This deck closes the chassis of a wheeled robot from above and carries its power electronics; 1,000 are needed a year. Positions are from the deck's centre, y to the rear. M8 columns clamp it at (±110, ±110). Four wheel guide rods end in 8 mm spigots at (±185, ±45) and must stay parallel; a spring round each pushes up with as much as 93 N. At the top of its travel a wheel stops against the deck round its two rods; with half of the robot's 50 kg on it, the push there is 245 N, springs included. M4 screws arrive from above at (±237, 0), (±131.4, ±233.7), (±194, 100) and (±100, 215) for covers, and at (±72, -103) and (±72, -33) for a motor driver. A circuit board stands on M3 at (±70, 23) and (±70, 113). A receiver hangs below on M3 screws at (±43, -234). A cable trunk passes at (0, 160) and motor leads at (±105, 0). The cover round it leaves a squared oval of 502 x 532 mm.

Nearly everything here is a hole in a known place, so the deck is a flat laser-cut blank of 3 mm 5052 aluminium. It measures 490 x 520 mm with 188 mm corners, which follow the oval and leave about 6 mm at the middle of each side. The gap is least near (±240, ±115), where about 1.7 mm is left.

The rod holes are the only precise ones. They are reamed to 8 mm in a jig, because a laser-cut edge would not hold the rods parallel. Two springs on one side push with 186 N, and a wheel at its stop with 245 N in all, 75 mm outside the columns. Over the 190 mm of metal left between two columns the larger push gives 18,400 / 285 = 65 MPa, well within the alloy.

Screws from above need threads that 3 mm of aluminium would soon lose, so there are 5.4 mm holes for pressed-in M4 nuts and 4.2 mm holes for M3 standoffs. The trunk hole is 40 mm and the motor lead holes 20 mm, both sized for rubber grommets.

The part in build123d (millimetres):

```python
"""Lidar deck."""

import math
from build123d import *

CLEAR = {3: 3.4, 4: 4.5, 5: 5.5, 6: 6.6, 8: 9}  # clearance holes
CLINCH_HOLE = {3: 4.2, 4: 5.4, 6: 8.7}  # M3 standoffs, M4 and M6 nuts
BASE_W, BASE_D, BASE_FULL = 534, 564, 2.7  # plan at the foot of the skirt, a superellipse
SKIRT_SCREW_IN, SKIRT_SCREW_ANGLES = 30, (0, 60, 120, 180, 240, 300)
TRAY_SCREWS = [(-194, 100), (194, 100), (-100, 215), (100, 215)]
LIDAR_DECK = (BASE_W - 44, BASE_D - 44, 188)
DECK_T = 3
PILLAR_PITCH = 220
ROD_X = 185
ROD_PITCH = 90
ROD_SPIGOT = (8, 2.5)
TRUNK_Y, TRUNK_HOLE, MOTOR_HOLE_X, MOTOR_HOLE = 160, 40, 105, 20  # grommet holes
DOCK_RECEIVER_SCREWS = [(-43, -234), (43, -234)]
DRIVER_Y = -68
DRIVER_PITCH = (144, 70)
BOARD_EDGE = 5
POWER_BOARD, POWER_BOARD_Y = (150, 100), 68


def polar(radius, degrees):
    return radius * math.cos(math.radians(degrees)), radius * math.sin(math.radians(degrees))


def grid(across, along):
    return [(x * across / 2, y * along / 2) for x in (-1, 1) for y in (-1, 1)]


def oval_point(half_w, front, back, full, degrees):
    """A point of a superellipse, and its outward normal."""
    c, s = polar(1, degrees)
    k = (abs(c) ** full + abs(s) ** full) ** (-1 / full)
    half_d = (front + back) / 2
    normal = Vector(math.copysign(abs(c) ** (full - 1), c) / half_w, math.copysign(abs(s) ** (full - 1), s) / half_d).normalized()
    return Vector(half_w * k * c, half_d * k * s + (back - front) / 2), normal


def plan_point(degrees, inset, z=0):
    point, normal = oval_point(BASE_W / 2, BASE_D / 2, BASE_D / 2, BASE_FULL, degrees)
    return point - normal * inset + Vector(0, 0, z)


def circles(places, d):
    """Discs of one diameter at the given places."""
    return [Pos(p[0], p[1]) * Face(Wire.make_circle(d / 2)) for p in places]


def shifted(places, x=0, y=0):
    return [(p[0] + x, p[1] + y) for p in places]


def board_holes(size):
    return grid(size[0] - 2 * BOARD_EDGE, size[1] - 2 * BOARD_EDGE)


PILLARS = grid(PILLAR_PITCH, PILLAR_PITCH)
RODS = [(side * ROD_X, y * ROD_PITCH / 2) for side in (1, -1) for y in (-1, 1)]
SKIRT_SCREWS = [tuple(plan_point(a, SKIRT_SCREW_IN))[:2] for a in SKIRT_SCREW_ANGLES]
DRIVER_SCREWS = shifted(grid(*DRIVER_PITCH), y=DRIVER_Y)
POWER_BOARD_SCREWS = shifted(board_holes(POWER_BOARD), y=POWER_BOARD_Y)

holes = [(PILLARS, CLEAR[8]), (RODS, ROD_SPIGOT[0]), (SKIRT_SCREWS + TRAY_SCREWS + DRIVER_SCREWS, CLINCH_HOLE[4]), (POWER_BOARD_SCREWS, CLINCH_HOLE[3]),
         (DOCK_RECEIVER_SCREWS, CLEAR[3]), ([(0, TRUNK_Y)], TRUNK_HOLE), ([(-MOTOR_HOLE_X, 0), (MOTOR_HOLE_X, 0)], MOTOR_HOLE)]
with BuildPart() as deck:
    with BuildSketch():
        RectangleRounded(*LIDAR_DECK)
        for places, d in holes:
            add(circles(places, d), mode=Mode.SUBTRACT)
    extrude(amount=DECK_T)

result = deck.part
```
